A small motor drives a quadcopter's rotor through this gear and an acetal crown wheel, dry and in dusty air. The motor's knurled shaft is 0.8 mm thick and stands 5 mm out of its face, and the wheel's axis crosses it at a right angle 8.7 mm from that face; the wheel has 41 teeth of module 0.3 and 20° pressure angle, between 5.8 and 6.6 mm from its own axis, with their tips 1.17 mm and the floor between them 1.83 mm from the motor's axis. The rotor takes up to 5.1 mN m and turns at 8,500 rpm with the motor at about 38,700, and 1.2 million gears are needed a year.

The speeds ask for 38,700/8,500 = 4.55, so 41 teeth need nine here. That few would be badly undercut, and a profile shift of 0.3 thickens their roots. The tips reach a radius of 1.68 mm, 0.15 mm short of the wheel's floor.

Peak torque is 5.1/4.56 = 1.12 mN m, or 0.83 N at the 1.35 mm pitch radius. Moulded nylon carries that, and it runs dry on acetal better than acetal on itself.

The gear is 2.6 mm long. Pressed on 0.7 mm from the motor's face, it covers 0.7 to 3.3 mm, and the wheel's teeth lie between 2.1 and 2.9.

The bore is 0.75 mm for the 0.8 mm shaft and must hold ±0.032 mm, or the grip becomes too weak or strains the hub. About 0.66 mm of nylon is left between the bore and the tooth roots. A lead-in at one end starts the press.

The part in FreeCAD (millimetres):

```python
"""Pinion. Its axis is z; z = 0 is the end with the lead-in, which faces the motor and lies 0.7 mm from the motor's face."""

import math
import FreeCAD as App
import Part
from FreeCAD import Vector

PINION_PRESS = 0.05
MOTOR_SHAFT = 0.8
MODULE = 0.3
PINION_TEETH = 9
SHIFT = 0.3
PINION_THINNING = 0.04
PINION_L = 2.6
PINION_TIP = 1.68
PINION_ROOT = 1.04


def polar(radius, angle):
    return Vector(radius * math.cos(math.radians(angle)), radius * math.sin(math.radians(angle)), 0)


def spline(points):
    curve = Part.BSplineCurve()
    curve.interpolate(points)
    return curve.toShape()


PITCH_R = MODULE * PINION_TEETH / 2
BASE_R = PITCH_R * math.cos(math.radians(20))


def pinion_half_angle(radius):
    """Half the angle that a tooth of the pinion covers at this radius."""
    involute = lambda angle: math.tan(angle) - angle
    thick = MODULE * (math.pi / 2 + 2 * SHIFT * math.tan(math.radians(20))) - PINION_THINNING
    return thick / (2 * PITCH_R) + involute(math.radians(20)) - involute(math.acos(min(BASE_R / radius, 1)))


def flank(side, radius, tooth):
    return polar(radius, 360 * tooth / PINION_TEETH + side * math.degrees(pinion_half_angle(radius)))


radii = [BASE_R + (PINION_TIP - BASE_R) * share for share in (0, 0.2, 0.55, 1)]
edges = []
for k in range(PINION_TEETH):
    following = (k + 1) % PINION_TEETH
    edges.append(spline([flank(-1, r, k) for r in radii]))
    edges.append(Part.makeLine(flank(-1, PINION_TIP, k), flank(1, PINION_TIP, k)))
    edges.append(spline([flank(1, r, k) for r in radii[::-1]]))
    edges += Part.makePolygon([
        flank(1, BASE_R, k),
        flank(1, PINION_ROOT, k),
        flank(-1, PINION_ROOT, following),
        flank(-1, BASE_R, following),
    ]).Edges
pinion = Part.Face(Part.Wire(edges)).extrude(Vector(0, 0, PINION_L))

r = (MOTOR_SHAFT - PINION_PRESS) / 2
pinion = pinion.cut(Part.makeCone(r + 0.15, r, 0.3))
pinion = pinion.cut(Part.makeCylinder(r, PINION_L - 0.3, Vector(0, 0, 0.3)))

result = pinion
Part.show(result)
```
